This window closes the nose of a small camera drone and carries the headlight board. 50,000 a year.

Datum: x from the centre plane, z up from the ground, y back from the nose's front face at z 36.
- The opening in the 1.4 mm roof wall has corners at x ±25.7, z 38.6; x ±23, z 46.8; x ±14.3, z 51.6.
- The skin is flat to x ±15, then falls back 13 mm by x ±28.5. All of it leans back 11°.
- The light board, 28 x 10 x 1 mm, has 2 mm holes at x ±10.5, z 45. Its front face lies at y 8.35. Two 1.7 x 6 mm thread-forming screws hold it from behind.
- Two upright ribs at x ±21.8, up to z 44, stand 2.6 mm inside the outer skin and can back the part.
- The shells' joint fills the space behind the wall up to z 37.
- White lamps must shine through, but the board shouldn't show by day. The nose takes the first knock in a crash.

Light has to pass, the board has to stay hidden, and the nose gets hit. Smoked polycarbonate does all three, and moulding gives the pane, its fixing and the board's bosses in one piece.

The pane follows the faceted skin and stands 0.3 mm proud. It is 1.75 mm deep, so its back ends just behind the roof wall. It goes in from inside. A 1.1 mm flange reaches 1.4 mm below the sill and stops it from falling out forwards. At each side the flange rises to z 45, in front of the backing ribs, which leave it 0.1 mm of play. No screws or glue are needed.

The flange's sides reach out to x ±24.5, where they catch 0.9 mm of the wall at z 45. Sides that end at x ±23.3 lie inside the opening, and leave only the flange below the sill to catch the wall. With 0.1 mm of play over that 1.4 mm, the top edge, 13 mm above the sill, can rock forward by 0.1 x 13 / 1.4 = 0.9 mm. With the wider sides the wall holds the flange over 7.8 mm, from z 37.2 to z 45, and the top edge, 6.6 mm higher, rocks by only 0.1 x 6.6 / 7.8 = 0.08 mm. The sides' back corners are cut off at y 14.45, so that no thin fin runs on along the flanks.

Two 4 mm bosses reach back to the board and take thread-forming screws. Their holes stop inside the pane, so nothing breaks through the front.

Six ribs, 1 mm wide at 2 mm pitch, cross the middle between two upright bars and break up the view of the board. Each side pane has a field sunk 0.4 mm.

The model, in CadQuery:

```python
"""Nose lens. x and z are the brief's; y runs back too, but the nose's front face at z 36 lies at y -97.85."""

from math import hypot, radians, tan
import cadquery as cq

WALL = 1.4  # shells
BOSS_DRAFT = 0.9  # degrees: screw holes
LAP = 1
PANEL_DEPTH = 0.4  # the sunk field in each side pane
PILOT_D = 1.35
BOSS_D = 4.0
HALF = 28.5
NOSE_Y, NOSE_HALF, CHEEK_Y, TAIL_Y = -98, 15, -85, 77
BROW_Z = 36
PLAN = [(NOSE_HALF, NOSE_Y), (HALF, CHEEK_Y), (HALF, TAIL_Y), (-HALF, TAIL_Y), (-HALF, CHEEK_Y), (-NOSE_HALF, NOSE_Y)]
BROW_LEAN = 11
WINDOW = [(25.7, 38.6), (23, 46.8), (14.3, 51.6)]  # x, z
LENS_PROUD, LENS_FLANGE, LENS_FLANGE_Z = 0.3, 1.1, BROW_Z + LAP + 0.2
LENS_RIBS, LENS_RIB_PITCH = 6, 2
LENS_FIELD = [(15.8, 39.8), (23.8, 39.8), (21.9, 45.8), (15.8, 49.2)]  # sunk in each side pane
NOSE_BOARD_Y = -89.5
NOSE_BOARD_Z = 45
NOSE_SCREW_X = 10.5
COVER_SCREW_X = 21.8  # the backing ribs stand at this x


def rise(run, angle):
    return run * tan(radians(angle))


def closed(half):
    """A symmetric outline from its right half, given from the bottom up."""
    return [*half, *((-x, y) for x, y in reversed(half))]


ALONG_Y = cq.Plane.named("XZ")  # outlines in x and z; heights run toward the nose


def inset(points, by):
    """An anticlockwise outline with its sides moved inward."""
    lines = []
    for a, b in zip(points, [*points[1:], points[0]]):
        length = hypot(b[0] - a[0], b[1] - a[1])
        nx, ny = (a[1] - b[1]) / length, (b[0] - a[0]) / length
        lines.append((nx, ny, nx * a[0] + ny * a[1] + by))
    return [((c * e - b * f) / (a * e - b * d), (a * f - c * d) / (a * e - b * d)) for (a, b, c), (d, e, f) in zip([lines[-1], *lines], lines)]


def prism(points, levels, plane=cq.Plane.named("XY")):
    """A faceted extrusion: the outline, set in at each (height, inset)."""
    rings = [[plane.toWorldCoords((x, y, z)) for x, y in inset(points, by)] for z, by in levels]
    sides = [[a[i - 1], a[i], b[i], b[i - 1]] for a, b in zip(rings, rings[1:]) for i in range(len(points))]
    faces = [cq.Face.makeFromWires(cq.Wire.makePolygon(corners, close=True)) for corners in (rings[0], rings[-1], *sides)]
    return cq.Workplane(obj=cq.Solid.makeSolid(cq.Shell.makeShell(faces)))


def peg(x, z, d, root, tip, draft):
    """A boss or a core pin along y, d across at its tip."""
    length = abs(tip - root)
    return cq.Workplane(
        obj=cq.Solid.makeCone(d / 2 + rise(length, draft), d / 2, length, cq.Vector(x, root, z), cq.Vector(0, tip - root, 0))
    )


def pilot(x, z, mouth, depth, d=PILOT_D):
    """The hole for a thread-forming screw, with its lead-in."""
    narrow = d - 2 * rise(depth - 2, BOSS_DRAFT)
    return peg(x, z, narrow, mouth, mouth - depth, BOSS_DRAFT).union(peg(x, z, d, mouth + 0.1, mouth - 0.3, 35))


def upper_sides(wall=0.0):
    return prism(PLAN, [(BROW_Z, wall + 0.15), (60, wall + 0.15 + rise(60 - BROW_Z, BROW_LEAN))])


def lens_layer(outer, inner):
    return upper_sides(outer).cut(upper_sides(inner))


outline = prism(closed(WINDOW), [(82, 0.14), (102, 0.2)], ALONG_Y)
side, sill = COVER_SCREW_X, WINDOW[0][1]
flange = [(side + 2.7, LENS_FLANGE_Z), (side + 2.7, 45), (side - 2, 45), (side - 2, sill + 1)]  # its sides catch the wall beside the window

lens = outline.intersect(lens_layer(-LENS_PROUD, WALL + 0.05))
field = prism(LENS_FIELD, [(82, 0.3), (102, -0.3)], ALONG_Y).intersect(lens_layer(-1, PANEL_DEPTH - LENS_PROUD))
lens = lens.cut(field).cut(field.mirror("YZ"))

# louvre ribs across the middle, between two upright bars
bar_x = WINDOW[2][0] - 0.6
bar_bottom, bar_top = sill + 0.4, WINDOW[2][1] - 0.4
ribs = (
    cq.Workplane("XZ", origin=(0, -90, 0))
    .pushPoints([(0, sill + 1.5 + k * LENS_RIB_PITCH) for k in range(LENS_RIBS)])
    .rect(2 * bar_x, 1)
    .extrude(12)
)
bars = (
    cq.Workplane("XZ", origin=(0, -90, (bar_bottom + bar_top) / 2))
    .pushPoints([(bar_x - 0.1, 0), (-bar_x + 0.1, 0)])
    .rect(1, bar_top - bar_bottom)
    .extrude(12)
)
lens = lens.union(ribs.union(bars).intersect(lens_layer(-LENS_PROUD - 0.6, 0.5)))

# flange behind the window's sill and sides, cut off before it turns along the flanks, and bosses for the light board
lens = lens.union(
    prism(closed(flange), [(83.4, 0), (102, 0)], ALONG_Y).intersect(lens_layer(WALL + 0.05, WALL + 0.05 + LENS_FLANGE))
)
for x in (NOSE_SCREW_X, -NOSE_SCREW_X):
    lens = lens.union(peg(x, NOSE_BOARD_Z, BOSS_D, -100, NOSE_BOARD_Y, 1).intersect(upper_sides(1)))
    lens = lens.cut(pilot(x, NOSE_BOARD_Z, NOSE_BOARD_Y, 5.6))

result = lens
```
